- Screens one RJ45 outlet on a circuit board, earths the plug's metal shell and helps to hold the outlet down.
- Datum: board surface under the middle of the outlet's face (y back, z up).
- It encloses a plastic housing 15.7 mm wide that reaches z 13.9 and y 19.3. Ahead of y 2.4 the housing starts at z 1.3. The housing enters from the rear.
- The face passes through a panel window that runs from z 0.7 to 14.5, and ends flush at y 0.
- Identical outlets stand every 16.35 mm and must not touch, nor may their board holes meet.
- The plug's shell is 11.7 mm wide. At the face, the housing's opening for the plug is 12.1 mm wide from z 3.2 to 10.2, then 6.5 mm wide up to z 11.9 and 4.1 mm wide up to z 13.1. The housing leaves recesses for side contacts, 2.8 mm high and centred at z 6.6, back to y 5.9.
- The board is 1.6 mm thick, has 1.5 mm holes for the shield's pins and is soldered from below.
- A latched plug pulls forward with 50 N. Yearly need: 240,000.

One sheet must spring, solder and fold tightly. Phosphor bronze 0.2 mm thick does all three, pressed in a progressive die and nickel plated. Inside bends are 0.4 mm, twice the thickness.

At 16.1 mm wide, neighbours stay 0.25 mm apart. The front 2.4 mm starts 1.1 mm above the board, which clears the window's lower edge by 0.4 mm. Behind that the sides stand on the board.

Two fingers, 2.1 mm wide and 3.9 mm from root to crest, fold in from the face and lean inward by 8°. Their crests are 11.0 mm apart, so an 11.7 mm plug presses each back by about 0.33 mm. Their contact force is to be tested.

Six pins go through the board and show 1.2 mm below it for solder. The side pins stand at y 5 and 12 on one side and 8 and 14.8 on the other, so at least 1.3 mm of board is left to a neighbour's holes. The last two pins are on the rear flap. It folds down once the housing is in, and solder then locks it shut.

CAD program (FreeCAD, mm):

```python
"""Jack shield. The rear flap lies level with the roof until the housing is in."""

import math

import FreeCAD as App
import Part
from FreeCAD import Vector

PLATE_T = 1.5
WINDOW_Z = 18.7
STANDOFF_L = 8
BOARD_T = 1.6
BOARD_Z = PLATE_T + STANDOFF_L
BOARD_TOP = BOARD_Z + BOARD_T
TAIL_L = 2.8
JACK_W, JACK_H, SHIELD_T, SHIELD_BEND = 16.1, 13, 0.2, 0.4
JACK_D = 19.5
JACK_Z = WINDOW_Z - JACK_H / 2 - BOARD_TOP
JACK_TOP = JACK_Z + JACK_H
MOUTH_Z, MOUTH = JACK_Z + 1.7, ((12.4, 7.7), (7.2, 9.4), (4.7, 12))  # width and height of each step
NOTCH_D, CHIN_W, CHIN_L, NICK_W, NICK_L = 0.8, 11.2, 1.3, 0.35, 0.7
FINGER_W, FINGER_X, FINGER_Z = 2.1, 6.05, JACK_Z + 5.5
FINGER_L, FINGER_LEAN, FINGER_TIP, TIP_FLARE = 3.9, math.radians(8), 1, math.radians(15)
FINGER_ROOT = Vector(FINGER_X + SHIELD_T / 2, SHIELD_T / 2, FINGER_Z - FINGER_W / 2)
FINGER_CREST = FINGER_ROOT + Vector(-math.sin(FINGER_LEAN), math.cos(FINGER_LEAN), 0) * FINGER_L
FINGER_LINE = [
    Vector(FINGER_X + NICK_L, SHIELD_T / 2, FINGER_Z - FINGER_W / 2),
    FINGER_ROOT,
    FINGER_CREST,
    FINGER_CREST + Vector(math.sin(TIP_FLARE), math.cos(TIP_FLARE), 0) * FINGER_TIP,
]
SEAM, FLAP_Z, PIN_W, PIN_Y = 0.7, 0.6, 1.2, ((5, 12), (8, 14.8))  # pins staggered to miss the neighbour's
OPEN_FLAP_Y = JACK_D + JACK_TOP - FLAP_Z - 2.2 * SHIELD_T  # less the bend's deduction
SIDE_PIN_XY = [(side * (JACK_W - SHIELD_T) / 2, y) for side, row in zip((-1, 1), PIN_Y) for y in row]
FLAP_PIN_X = 6.6  # two pins lock the rear flap to the board
CATCH_Y = 2.4
RECESS_H = FINGER_W + 2 * NICK_W


def bent(points, normal, thickness, radius=None):
    """Section of a sheet along its middle line; the inside radius is one thickness unless given."""
    bend = (radius or thickness) + thickness / 2
    runs = [(b - a).normalize() for a, b in zip(points, points[1:])]

    # ends of each straight run, with its direction
    line = [(points[0], runs[0])]
    for corner, a, b in zip(points[1:], runs, runs[1:]):
        setback = bend * math.tan(a.getAngle(b) / 2)
        line += [(corner - a * setback, a), (corner + b * setback, b)]
    line.append((points[-1], runs[-1]))

    left, right = [
        [p + normal.cross(d) * offset for p, d in line]
        for offset in (thickness / 2, -thickness / 2)
    ]
    section = []
    last = right[0]
    for side, ways in ((left, runs), (right[::-1], [d * -1 for d in runs[::-1]])):
        section += [Part.LineSegment(last, side[0]), Part.LineSegment(side[0], side[1])]
        for i, (a, b) in enumerate(zip(ways, ways[1:])):
            start, end, far = side[2 * i + 1 : 2 * i + 4]
            rise = (end - start).Length / 2 * math.tan(a.getAngle(b) / 4)
            middle = (start + end) * 0.5 + (a - b).normalize() * rise
            section += [Part.Arc(start, middle, end), Part.LineSegment(end, far)]
        last = side[-1]
    return Part.Face(Part.Wire([curve.toShape() for curve in section]))


shut = True

half = SHIELD_T / 2
x, top, chin_z = JACK_W / 2 - half, JACK_TOP - half, JACK_Z + half
roof_x, chin_x = JACK_W / 2 - SEAM, CHIN_W / 2

# upright pin with a round tip, centred on the board's top
pin_r = PIN_W / 2
shoulder_z = pin_r - TAIL_L
pin_sides = Part.makePolygon([
    Vector(-pin_r, 0, shoulder_z),
    Vector(-pin_r, 0, TAIL_L),
    Vector(pin_r, 0, TAIL_L),
    Vector(pin_r, 0, shoulder_z),
])
pin_tip = Part.Arc(
    Vector(pin_r, 0, shoulder_z), Vector(0, 0, -TAIL_L), Vector(-pin_r, 0, shoulder_z)
).toShape()
pin = Part.Face(Part.Wire(pin_sides.Edges + [pin_tip])).extrude(Vector(0, SHIELD_T, 0))
pin = pin.translated(Vector(0, -half, 0))
side_pin = pin.rotated(Vector(0, 0, 0), Vector(0, 0, 1), 90)

if shut:
    flap = [Vector(-roof_x, JACK_D - half, top), Vector(-roof_x, JACK_D - half, FLAP_Z)]
    flap_pin = pin.translated(Vector(0, JACK_D - half, 0))
else:
    flap = [Vector(-roof_x, OPEN_FLAP_Y, top)]
    flap_pin = pin.rotated(Vector(0, 0, 0), Vector(1, 0, 0), 90)
    flap_pin = flap_pin.translated(Vector(0, OPEN_FLAP_Y + FLAP_Z, top))

sides = bent(
    [
        Vector(-x, JACK_D - SHIELD_T, JACK_Z),
        Vector(-x, half, JACK_Z),
        Vector(x, half, JACK_Z),
        Vector(x, JACK_D - SHIELD_T, JACK_Z),
    ],
    Vector(0, 0, 1),
    SHIELD_T,
    SHIELD_BEND,
).extrude(Vector(0, 0, JACK_H - SEAM))
roof = bent(
    [Vector(-roof_x, half, MOUTH_Z), Vector(-roof_x, half, top), *flap],
    Vector(1, 0, 0),
    SHIELD_T,
    SHIELD_BEND,
).extrude(Vector(2 * roof_x, 0, 0))
chin = bent(
    [
        Vector(-chin_x, half, MOUTH_Z),
        Vector(-chin_x, half, chin_z),
        Vector(-chin_x, CHIN_L, chin_z),
    ],
    Vector(1, 0, 0),
    SHIELD_T,
    SHIELD_BEND,
).extrude(Vector(CHIN_W, 0, 0))
finger = bent(FINGER_LINE, Vector(0, 0, 1), SHIELD_T, SHIELD_BEND).extrude(Vector(0, 0, FINGER_W))

shield = sides.fuse(roof)

# stepped mouth, and nicks beside fingers and chin
openings = [(width, height, MOUTH_Z) for width, height in MOUTH]
openings.append((2 * (FINGER_X + NICK_L), RECESS_H, FINGER_Z - RECESS_H / 2))
openings.append((CHIN_W + 2 * NICK_W, NICK_L, JACK_Z))
for width, height, z in openings:
    shield = shield.cut(Part.makeBox(width, NOTCH_D, height, Vector(-width / 2, 0, z)))

parts = [chin, finger, finger.mirror(Vector(0, 0, 0), Vector(1, 0, 0))]

# each side stands on the board and has two earth pins
for foot_x in (-x, x):
    parts.append(
        Part.makeBox(
            SHIELD_T, JACK_D - SHIELD_T - CATCH_Y, JACK_Z, Vector(foot_x - half, CATCH_Y, 0)
        )
    )
for pin_x, pin_y in SIDE_PIN_XY:
    parts.append(side_pin.translated(Vector(pin_x, pin_y, 0)))

for pin_x in (-FLAP_PIN_X, FLAP_PIN_X):
    parts.append(flap_pin.translated(Vector(pin_x, 0, 0)))

for part in parts:
    shield = shield.fuse(part)

result = shield.removeSplitter()
Part.show(result)
```
